A loose pin locks the bench beam in its stored and its open position. The user draws it by hand and pushes it back at every change, so it must be easy to grip and find its holes.

It passes through two cheeks, whose outer faces are 44 mm apart, and the 35 mm wide beam between them. The cheeks are 4 mm thick and the beam's walls 2 mm. All the holes are 10.5 mm. An R-clip of 2 mm wire, for pins of 8 to 10 mm, secures it behind the far cheek.

Worst load: 5.1 kN from the beam, square to the pin, when someone sits on the head end. Sweaty hands, indoor air. One per station, 10,000 a year.

I bend the pin from 10 mm S355 rod into an L, so that the handle is part of the pin and nothing is welded on. Chrome plate resists the sliding and the sweat.

In double shear 5.1 kN gives 33 MPa. The 3.5 mm between the middles of a cheek and a beam wall adds about 92 MPa of bending, so the full 10 mm carries it easily.

The straight part is 60 mm. It runs through the 44 mm, leaves 1 mm before the bend, and stands out 15 mm at the far side. The 2.5 mm clip hole has its centre 11 mm from the tip and 4 mm from the cheek. The bend's inside radius is 10 mm, one diameter, and a further 20 mm of straight rod makes the grip. Both ends have 1 mm chamfers, to enter the holes and spare the fingers.

CAD program (CadQuery, mm):

```python
"""Fold pin."""

import cadquery as cq

ROD = 10
ROD_CHAMFER = 1
CLIP_HOLE, CLIP_FROM_TIP = 2.5, 11  # for an R-clip DIN 11024 behind the far cheek

STRAIGHT, BEND_RADIUS, HANDLE = 60, 1.5 * ROD, 20

# A centre line in the xy plane
route = (
    cq.Workplane("XY")
    .lineTo(STRAIGHT, 0)
    .tangentArcPoint((STRAIGHT + BEND_RADIUS, -BEND_RADIUS), relative=False)
    .lineTo(STRAIGHT + BEND_RADIUS, -BEND_RADIUS - HANDLE)
)

clip_hole = (
    cq.Workplane("XY", origin=(CLIP_FROM_TIP, 0, 0))
    .circle(CLIP_HOLE / 2)
    .extrude(ROD, both=True)
)

pin = (
    cq.Workplane("YZ")
    .circle(ROD / 2)
    .sweep(route)
    .faces("%PLANE")
    .edges()
    .chamfer(ROD_CHAMFER)
    .cut(clip_hole)
)

result = pin
```
